- Joins a hand crank's arm to the shaft that sets a conveyor's width.
- Measured from the arm's outer face: the arm is flat steel, 8 mm thick, with a 14 mm hole. The shaft is 11.98 mm in diameter, and its end lies at 44 mm.
- The shaft runs in a flanged bush whose face is at 87 mm. The hub turns beside that face and limits the shaft's end play.
- Worst load: 150 N by hand against an end stop, at 68 mm radius and 36 mm outside the arm. That is 10.2 N m.
- The crank is fitted after the conveyor is inside the machine, with hand tools, and may have to come off again.
- Exposed at the machine's entry, touched by the operator.
- Yearly need: 120.

The arm can stay on the hub for good, but the shaft must come out. So the hub is welded to the arm and pinned to the shaft. It is turned from S235, which welds without hardening, and blackened together with the arm.

A 13.9 mm spigot, 8 mm long, centres the arm and ends flush with it. The body is 22 mm across and stops at 86.8 mm, which leaves 0.2 mm to the bush.

The 12 mm bore is blind. It keeps its full size down to 40 mm, so the shaft's end at 44 mm never touches the bottom, and the outer end stays solid for the spigot.

A 4 mm spring pin crosses hub and shaft at 62 mm. The torque loads it with 10,200 / 12 = 850 N at each side of the shaft. The hub's 5 mm wall, at a mean diameter of 17 mm, bears on the pin with 10,200 / 17 / (4 × 5) = 30 MPa. A pin 22 mm long ends level with the body, so nothing catches a sleeve.

The model, in build123d:

```python
"""Crank hub."""

import math
from build123d import *

UNDERCUT = (1.5, 0.3)
LEAD_IN = 0.5
BEAM_U = (-45, 1710)
SHAFT_D = 12
SLEEVE_D = 22
SHAFT_BUSH = (18, 24, 3)  # outside, flange, flange thick
CRANK_U = -135
CRANK_T = 8
CRANK_SPIGOT = 14
CRANK_SOCKET = 40
CRANK_PIN = 62
SPRING_PIN_D = 4  # nominal diameter: that of the drilled hole
UP = (0, 0, 1)
RIGHT = (1, 0, 0)
REAR = (0, 1, 0)
CUT = Mode.SUBTRACT


def outline(*points):
    """A face through corners (a, b) or (a, b, radius)."""
    spots, ends, edges = [Vector(p[0], p[1]) for p in points], [], []
    for k, (p, spot) in enumerate(zip(points, spots)):
        back, on = (spots[k - 1] - spot).normalized(), (spots[(k + 1) % len(spots)] - spot).normalized()
        radius, half = p[2] if len(p) > 2 else 0, math.radians(back.get_angle(on)) / 2
        ends.append((spot + back * radius / math.tan(half), spot + on * radius / math.tan(half)))
        if radius:
            edges.append(Edge.make_three_point_arc(ends[k][0], spot + (back + on).normalized() * (radius / math.sin(half) - radius), ends[k][1]))
    edges += [Edge.make_line(a[1], b[0]) for a, b in zip(ends, ends[1:] + ends[:1]) if (a[1] - b[0]).length > 1e-6]
    return Face(Wire.combine(edges)[0])


def rounds(d, axis, start, end, centres=((0, 0),), mode=Mode.ADD):
    """Cylinders along an axis; centres are given in (y, z) for "x", (x, z) for "y" and (x, y) for "z"."""
    low, way = min(start, end), {"x": RIGHT, "y": REAR, "z": UP}[axis]
    origins = [{"x": (low, a, b), "y": (a, low, b), "z": (a, b, low)}[axis] for a, b in centres]
    add([Solid.make_cylinder(d / 2, abs(end - start), Plane(origin, z_dir=way)) for origin in origins], mode=mode)


def bores(d, axis, start, end, centres=((0, 0),)):
    rounds(d, axis, start, end, centres, CUT)


def turned(*points, mode=Mode.ADD):
    """Revolves corners (diameter, z) or (diameter, z, radius) about z."""
    revolve(outline(*[(p[0] / 2, *p[1:]) for p in points]).moved(Plane.XZ.location), Axis.Z, mode=mode)


def stepped(start, *steps, bore=0, mode=Mode.ADD):
    """Revolves steps (diameter, end) from z = start. Each is chamfered where it stands proud, by its third number if it has one, and undercut at a shoulder unless that is 0."""
    steps, points = [(0, start, 0), *[(*step, LEAD_IN)[:3] for step in steps], (0, 0, 0)], []
    for before, (d, end, lead), after in zip(steps, steps[1:], steps[2:]):
        for (other, _, its_lead), z, inward in ((before, before[1], 1), (after, end, -1)):
            edge, (long, deep) = min(lead, (d - other) / 2), UNDERCUT
            undercut = [(d - 2 * deep, z), (d - 2 * deep, z + inward * long), (d, z + inward * (long + deep))]
            points += ([(d - 2 * edge, z), (d, z + inward * edge)] if edge > 0 else undercut if lead and -edge >= its_lead + 0.5 else [(d, z)])[::inward]
    points += [(bore + 2 * LEAD_IN, end), (bore, end - LEAD_IN), (bore, start + LEAD_IN), (bore + 2 * LEAD_IN, start)] if bore else [(0, end), (0, start)]
    turned(*[a for a, b in zip(points, points[1:] + points[:1]) if math.dist(a, b) > 1e-6], mode=mode)


end = BEAM_U[0] - SHAFT_BUSH[2] - CRANK_U - 0.2
with BuildPart() as hub:
    stepped(0, (CRANK_SPIGOT - 0.1, CRANK_T), (SLEEVE_D, end))
    turned((0, end), (SHAFT_D + 2 * LEAD_IN, end), (SHAFT_D, end - LEAD_IN), (SHAFT_D, CRANK_SOCKET), (SHAFT_D - 0.2, CRANK_SOCKET - 1), (0, CRANK_SOCKET - 3.1), mode=CUT)
    bores(SPRING_PIN_D, "x", -SLEEVE_D, SLEEVE_D, [(0, CRANK_PIN)])

result = hub.part
```
